In a drone's motor this part guides the rotor at up to 5,400 rpm and passes its 90 N of upward thrust to the lower of two bearings; the drive torque goes from bell to propeller without it. Heights count from the arm's centre line: the bearings have 6 mm bores at z = 3 to 9 and 18 to 24 with a spacer between, the rotor cap has a 5.97 mm bore from 24 to 33 with a 0.8 mm lead-in at the top, and the propeller hub above it, 6.5 mm thick, must be centred by its 10 mm bore. There is room from z = 0 to a plate at 51.5 mm, spray can reach it, the bearings must be replaceable, and 3,000 are needed a year.

Thrust lifts the cap, so the shaft needs a shoulder above the cap and a stop below the lower bearing.

The shoulder is a 9.96 mm head resting on the cap. It also centres the hub, and runs up to 48 mm. The stop is a size 5 circlip to DIN 6799, in a groove whose upper edge is level with the bearing's underside at z = 3. At the groove's 5 mm core, 90 N gives only 4.6 MPa. The clip comes off, so the bearings can be changed.

The journal is ground to 5.994 mm. It slides through the bearings but presses into the cap with 0.024 mm of interference. A 0.5 mm cone under the head strengthens the corner and clears the cap's lead-in. I turn it from 420 stainless, which resists spray and can be hardened before grinding.

The model, in CadQuery:

```python
"""Motor shaft."""

import cadquery as cq

MOTOR_SEAT = 3
BELL_TOP = 33
SHAFT_D = 6
BEARING_Z = (MOTOR_SEAT, 18)
SHAFT_END, SHAFT_TOP, GROOVE_D, GROOVE_W = 0.8, 48, 5, 0.75  # groove for DIN 6799 size 5
JOURNAL_D = SHAFT_D - 0.006
HEAD_ROOT = 0.5
PILOT_D = 10

SHAFT_JOURNAL = [
    (SHAFT_D / 2 - 0.3, SHAFT_END),
    (JOURNAL_D / 2, SHAFT_END + 0.5),
    (JOURNAL_D / 2, BELL_TOP - HEAD_ROOT),
    (JOURNAL_D / 2 + HEAD_ROOT, BELL_TOP),
    (PILOT_D / 2 - 0.02, BELL_TOP),
]
SHAFT_HEAD = [(PILOT_D / 2 - 0.02, SHAFT_TOP - 0.5), (PILOT_D / 2 - 0.52, SHAFT_TOP)]

top, bottom = BEARING_Z[0], BEARING_Z[0] - GROOVE_W

# its head takes the thrust and centres the hub
shaft = (
    cq.Workplane("XZ")
    .polyline([(0, SHAFT_END), *SHAFT_JOURNAL, *SHAFT_HEAD, (0, SHAFT_TOP)])
    .close()
    .revolve(360, (0, 0), (0, 1))
)
groove = (
    cq.Workplane("XY")
    .workplane(offset=bottom)
    .circle(SHAFT_D)
    .circle(GROOVE_D / 2)
    .extrude(top - bottom)
)

result = shaft.cut(groove)
```
